Outside the right wall of a toy slot machine, this piece joins the hand lever to the works. Measured outwards along the lever's axis, from a plane 1 mm outside the wall's face there, a plastic driver offers a hexagon socket, 13.35 mm across flats at its mouth and 13.1 at its floor, from -4.2 to -16. A 3.5 mm screw, 50 long, enters that floor on the axis, with its head at 22. A loose trim ring with a 16.3 mm bore fills the gap from the wall out to 4.9. The lever is a 10 mm steel rod with a knurled foot. Its line crosses the axis at 15.3 and leans 9° outwards, and its foot stops 3 mm from the axis. At rest the lever points up, and two of the hexagon's corners then point to the front and the back. A rough pull of 70 N acts on the rod 118 mm from the crossing. The piece is in full view beside bright metal and is handled often. Yearly need: 50,000.

The rough pull brings 70 x 0.1165 = 8.2 N m through a small piece that must look like polished metal. Die-cast zinc takes the load, gives the hexagon without machining and plates well with chrome.

The visible part is a drum about 30 mm across and 19 long. A 16 mm neck passes the trim ring, and a 12 mm long hexagon with 0.1 of clearance enters the driver. The screw runs through the axis, its head seated 2.5 mm deep.

The rod's socket is about 12 mm deep. The pull loads its wall with roughly 30 MPa, which zinc bears. A slide cores it upright; it is then drilled and reamed aslant to 9.97 mm for a press fit, since a cast hole would not hold that size.

Beside the socket the drum is cored out from its hidden face, leaving a 14 mm wide block round the rod. This saves zinc and avoids porosity in a thick lump.

The part in CadQuery (millimetres):

```python
"""Hub. z = 0 is the drum's hidden face, 5.5 mm outside the plane that the brief measures from; z points outwards and y up."""

import math
import cadquery as cq


def polar(r, angle, about=(0, 0)):
    return about[0] + r * math.cos(math.radians(angle)), about[1] + r * math.sin(math.radians(angle))


def tan(angle):
    return math.tan(math.radians(angle))


WALL = 2.4
DRAFT = 1
FINE = 0.6
PLAY = 0.2
LEVER_LEAN = 9
HUB_D, HUB_X, HUB_L, ROD_X, LEVER_D = 30, 108.5, 19, 118.3, 10
NECK_D = 16
KEY_AF = 13
KEY_X = (87, 98.8)
LEVER_SCREW_X = 125
LEVER_HOLE = 3.8
ROD_FOOT = 3
SOCKET_D = 9.97
SOCKET_DRILL = 9.7
SOCKET = cq.Plane((0, 0, ROD_X - HUB_X), (1, 0, 0), (0, *polar(1, LEVER_LEAN)))  # the rod's axis in the hub
SOCKET_CORE = 0, ROD_X - HUB_X + 1.4


def front(x, y, z):
    """The plane through (x, y, z) that faces down, along -y."""
    return cq.Plane((x, y, z), (1, 0, 0), (0, -1, 0))


def level(z):
    return cq.Plane((0, 0, z), (1, 0, 0), (0, 0, 1))


def socket(distance):
    """The plane across the rod's axis at a distance along it."""
    return cq.Plane(SOCKET.toWorldCoords((0, 0, distance)), SOCKET.xDir, SOCKET.zDir)


def post(plane, d, length, draft=FINE):
    """A round post that stands on the plane and narrows to d at its far end."""
    direction = plane.zDir * math.copysign(1, length)
    height = abs(length)
    if draft:
        solid = cq.Solid.makeCone(d / 2 + height * tan(draft), d / 2, height, plane.origin, direction)
    else:
        solid = cq.Solid.makeCylinder(d / 2, height, plane.origin, direction)
    return cq.Workplane(obj=solid)


def hexagon(z, flats, length, draft=FINE):
    """A hexagonal key that reaches inwards from z."""
    return (
        cq.Workplane(cq.Plane((0, 0, z), (1, 0, 0), (0, 0, -1)))
        .polygon(6, flats / math.cos(math.radians(30)))
        .extrude(length, taper=draft)
    )


def ring(height):
    """The core between the hub's wall and its neck."""
    inner = cq.Workplane("XY").circle(NECK_D / 2 + 0.1).extrude(height, taper=-FINE)
    return cq.Workplane("XY").circle(HUB_D / 2 - 2).extrude(height, taper=FINE).cut(inner)


drilled = True

neck = KEY_X[1] + PLAY - HUB_X

hub = post(level(0), HUB_D - 0.4, HUB_L, DRAFT).faces(">Z").edges().fillet(1.5)

# cored beside the rod's socket
web = cq.Workplane("XY").rect(LEVER_D + 4, HUB_D).extrude(HUB_L - WALL, taper=-FINE)
hub = hub.cut(ring(HUB_L - WALL).cut(web)).cut(ring(3))

hub = (
    hub.union(post(level(0), NECK_D - 0.2, neck, DRAFT))
    .union(hexagon(neck, KEY_AF + 0.25, KEY_X[1] + PLAY - KEY_X[0]))
    .cut(post(level(KEY_X[0] - HUB_X), 7, HUB_X - KEY_X[0] + 4.3))
    # the rod's socket, cored upright and then reamed aslant
    .cut(post(front(SOCKET_CORE[0], HUB_D / 2, SOCKET_CORE[1]), 6.4, HUB_D - 4, DRAFT))
    .cut(post(level(HUB_L), 7.2, LEVER_SCREW_X - HUB_X - HUB_L, 2))
)
if drilled:
    hub = (
        hub.cut(post(level(0), LEVER_HOLE, HUB_L, 0))
        .cut(post(socket(ROD_FOOT), SOCKET_D, HUB_D, 0))
        .cut(post(socket(ROD_FOOT), SOCKET_DRILL, -0.5, 0))
        .cut(post(socket(ROD_FOOT - 0.5), SOCKET_DRILL - 4 * tan(59), -2, 59))
    )

result = hub
```
